Under each of two arms above a wafer cassette, a small part closes a slot from below. A hold-down's limit pin rests on it when no cassette is in place. The volume is 300 a year.

Measure along the arm from the hold-down's pivot.

- Arm: flat underside, 8 mm wide, M3 threads at 8 and 40.5 mm. The slot is open from 29 to 37 mm.
- Pin: 4 mm diameter, at 33 mm, resting level with the arm's underside.
- Cassette: its top passes 4 mm below the arm's underside, and at least 1 mm must stay free under everything, screw heads included.

People use the hold-down as a grip. A hand's 100 N on its far edge, 72 mm from the pivot, gives 100 × 72 / 33 / 2 = 109 N on each pin, pressing away from the arm. Expect vacuum, nitrogen and alcohol; zinc and paint aren't allowed.

Of the 4 mm between arm and cassette, 1 mm must stay free, so a plate with sunk screws is the way. A 2 mm sheet just takes an M3 countersunk head flush, and leaves 2 mm free.

The plate is 8 x 41.5 mm, as wide as the arm. The 6.8 mm countersinks leave 0.6 mm at each edge. I take 304, laser-cut, then drilled and countersunk: it stands the pin's wear without a coating.

The pin presses between the two screws, 25 mm from one and 7.5 mm from the other. That bends the plate with 109 × 25 × 7.5 / 32.5 = 629 N mm, or 118 MPa on 5.33 mm³, a little over half of yield. The second screw is what makes this work. With only the one near the pivot, the moment would be 109 × 25 = 2,725 N mm, over 500 MPa, and the plate would bend open.

The model, in FreeCAD:

```python
"""Keeper. The hold-down's pivot is at y = -142, and the arm's underside at z = 0."""

import FreeCAD as App
import Part
from FreeCAD import Vector

Z = Vector(0, 0, 1)
CLEAR = {3: 3.4, 4: 4.5, 5: 5.5, 6: 6.6}
ARM_W = 8
KEEPER_T, KEEPER_SINK, KEEPER_SCREWS = 2, 6.8, (-134, -101.5)  # the rear screw lets the hold-down serve as a grip


def holes(shape, mouths, way, d, depth, sink=0):
    """Holes that run from their mouths along way, countersunk to the diameter sink."""
    for mouth in mouths:
        shape = shape.cut(Part.makeCylinder(d / 2, depth, mouth, way))
        if sink:
            shape = shape.cut(Part.makeCone(sink / 2, d / 2, (sink - d) / 2, mouth, way))
    return shape


length = KEEPER_SCREWS[1] - KEEPER_SCREWS[0] + 2 * 4.5
keeper = Part.makeBox(ARM_W, length, KEEPER_T, Vector(-ARM_W / 2, KEEPER_SCREWS[0] - 4.5, -KEEPER_T))
corners = [e for e in keeper.Edges if e.BoundBox.ZLength > KEEPER_T / 2]
keeper = keeper.makeFillet(1.5, corners)
keeper = holes(keeper, [Vector(0, y, -KEEPER_T) for y in KEEPER_SCREWS], Z, CLEAR[3], KEEPER_T, KEEPER_SINK)

result = keeper
Part.show(result)
```
